- Standing ring of a spindle ball bearing; 20,000 a year, with no forging die.
- Housing: 62 mm H6 bore, 14 mm wide place. Its shoulder (56 mm bore, 1 mm fillet) takes thrust at the back face, the datum.
- Balls: 17 of 7.938 mm on a 49 mm pitch circle, centres 7.04 mm from the datum. They touch this ring on a line leaning 15° toward the back. Resting in the inner ring, their outer circle is 56.93 mm.
- Cage: 53.4 mm outside, from 1.0 to 13.0 mm. This ring centres it, with under 0.13 mm play a side.
- Crash: 4.6 kN on one ball, contact stress up to 4,200 MPa.
- Thrust toward the back: 11 kN, leaning the contacts to 27°.
- The ring goes on last, over the balls, at most 100 K warmer. Cold, it must resist a 100 N pull.

The balls must enter from the front yet push hard toward the back, so the two sides of the groove differ. Behind it stands a full shoulder of 53.6 mm bore. It carries the groove up to 53°, beyond the thrust contact's end at about 44°, and guides the cage with 0.1 mm a side.

In front is a low lip of 56.88 mm, 0.05 mm under the balls' circle. Warmed by 100 K it opens by 0.068 mm and passes. A 5 mm radius blends it into the groove, because the crash contact is long enough to cross a bare corner. A cone to 57.2 mm leads the balls in.

The groove radius is 4.21 mm, 0.53 of the ball, for about 3,930 MPa in the crash, with an estimated 4,040 MPa on the blend, still to be tested. That calls for 100Cr6 at 62 HRC. The ring is turned from tube, hardened and ground, and its groove is lapped. The back corner of 1.4 mm clears the housing's fillet.

The part in build123d (millimetres):

```python
"""Outer ring. A full shoulder behind the groove; a low, blended lip and a lead-in cone in front of it."""

from math import cos, radians, sin
from build123d import *

OUTSIDE = 62  # ISO 492 class 5, for an H6 housing seat
WIDTH = 14
CORNER_R = 1.4  # ISO 582, clears fillets of 1 on the shaft and in the housing
NARROW_CORNER_R = 0.6  # at the outer ring's narrow face
EDGE_BREAK = 0.15
STAND_OUT = 0.005  # of the inner ring at the front; a clamped pair closes it with 65 N of preload
BALL_D = 7.938  # 5/16 inch, grade 10 of ISO 3290
CONTACT_ANGLE = 15  # suffix C
PITCH_D = 49  # keeps the balls' centres inside the cage's wall
INNER_GROOVE_R = 0.515 * BALL_D
OUTER_SHOULDER_D = 53.6  # guides the cage
OUTER_GROOVE_R = 0.53 * BALL_D
LIP_OVERLAP = 0.05  # on the diameter; the ring passes over the balls when 100 C warmer
LIP_BLEND_R = 5  # from the groove into the lip, so that a heavily loaded ball meets no edge
LIP_END_Z = 8.5  # the lip's land runs from the groove to here
MOUTH_D = 57.2  # of the relief cone
CONTACT_LINE = Vector(cos(radians(CONTACT_ANGLE)), -sin(radians(CONTACT_ANGLE)))
INNER_OFFSET = CONTACT_LINE * (INNER_GROOVE_R - BALL_D / 2)
INNER_GROOVE = Vector(PITCH_D / 2 + INNER_OFFSET.X, WIDTH / 2)
ROW_Z = STAND_OUT + INNER_GROOVE.Y - INNER_OFFSET.Y
OUTER_GROOVE = Vector(PITCH_D / 2, ROW_Z) - CONTACT_LINE * (OUTER_GROOVE_R - BALL_D / 2)
LIP_D = 2 * (INNER_GROOVE.X - INNER_GROOVE_R + BALL_D) - LIP_OVERLAP

with BuildPart() as ring:
    with BuildSketch(Plane.XZ) as section:
        Polygon((OUTER_SHOULDER_D / 2, 0), (OUTSIDE / 2, 0), (OUTSIDE / 2, WIDTH), (MOUTH_D / 2, WIDTH),
                (LIP_D / 2, LIP_END_Z), (LIP_D / 2, ROW_Z), (OUTER_SHOULDER_D / 2, ROW_Z), align=None)
        for face, radius in ((0, CORNER_R), (-1, NARROW_CORNER_R)):
            fillet(section.vertices().group_by(Axis.Y)[face].sort_by(Axis.X)[-1], radius)
            chamfer(section.vertices().group_by(Axis.Y)[face].sort_by(Axis.X)[0], EDGE_BREAK)
        with Locations(OUTER_GROOVE):
            Circle(OUTER_GROOVE_R, mode=Mode.SUBTRACT)
        fillet(section.vertices().sort_by_distance((LIP_D / 2, ROW_Z))[0], LIP_BLEND_R)
    revolve(axis=Axis.Z)

result = ring.part
```
